Design the lamp cover under each arm of a small quadcopter. It must pass the light down, close the hull and carry the LED board. Heights are from the arm's outer underside.
- Hull opening: 22 x 3.6 mm with round ends. Around it is a flat inner seat, 26 mm long and 6.7 to 7.7 mm wide between the hull's sloping walls, at 1.8 mm.
- LED board: 22 x 4.6 x 0.8 mm, lower face at 4.4 mm, with two LEDs facing down 8.8 mm either side of its middle.
- The board is held by one 1.2 x 4 mm tapping screw from above, through its central hole.
- Everything is put in from above, into the open hull.
- The outside meets grass, grit and the occasional hard landing.
- 400,000 a year.

A tapping screw in a clear part is the risk here, because brittle plastic splits round the thread. That rules out polystyrene; I mould the lens in polycarbonate.

The window is 21.8 x 3.4 mm, with 0.1 mm of play all round in the opening. It stands 0.3 mm out of the arm, with its lower edge rounded to 0.6 mm so that grass slides off. A flange of 25 x 6.2 x 1.3 mm rests on the inner seat, takes the glue, and can't be pushed out through the hull.

A 2.8 mm post in the middle lifts the board 1.3 mm off the flange, which leaves room for the LEDs. The 0.95 mm screw hole is 3.7 mm deep. The screw uses 3.2 mm of it, and 1 mm of plastic remains below, so the outer face stays closed. The mould parts at the flange, and the gate is on the flange's end, out of sight.

The model, in CadQuery:

```python
"""Arm lens, the right way up. The arm's outer underside is at z = 39 (KEEL_Z)."""

import math
import cadquery as cq

DRAFT = 1.0
PLAY = 0.1
KEEL_Z = 39
POD_SCREW = (1.2, 4)
LIGHT_POST_D = 2.8
LIGHT_PILOT_L = 3.7
ARM_LENS = (22, 3.6)
ARM_LENS_FLANGE = (25, 6.2, 1.3)
ARM_LENS_SEAT_Z = 40.8
ARM_LIGHT_Z = 43.4


def peg(d, tip, root, draft=DRAFT):
    """A cylinder of diameter d at its tip, with draft toward its root."""
    height = tip - root
    root_radius = d / 2 + height * math.tan(math.radians(draft))
    return (
        cq.Workplane("XY", origin=(0, 0, root))
        .circle(root_radius)
        .extrude(height, taper=draft)
    )


def pilot(screw):
    return round(0.8 * screw[0] * 20) / 20


result = (
    cq.Workplane("XY", origin=(0, 0, KEEL_Z - 0.3))
    .slot2D(ARM_LENS[0] - 2 * PLAY, ARM_LENS[1] - 2 * PLAY)
    .extrude(ARM_LENS_SEAT_Z - KEEL_Z + 0.3)
    .faces("<Z")
    .edges()
    .fillet(0.6)
    .faces(">Z")
    .workplane(origin=(0, 0, ARM_LENS_SEAT_Z))
    .slot2D(*ARM_LENS_FLANGE[:2])
    .extrude(ARM_LENS_FLANGE[2])
    .union(peg(LIGHT_POST_D, ARM_LIGHT_Z, ARM_LENS_SEAT_Z + ARM_LENS_FLANGE[2]))
    .faces(">Z")
    .workplane(origin=(0, 0, ARM_LIGHT_Z))
    .hole(pilot(POD_SCREW), LIGHT_PILOT_L)
)
```
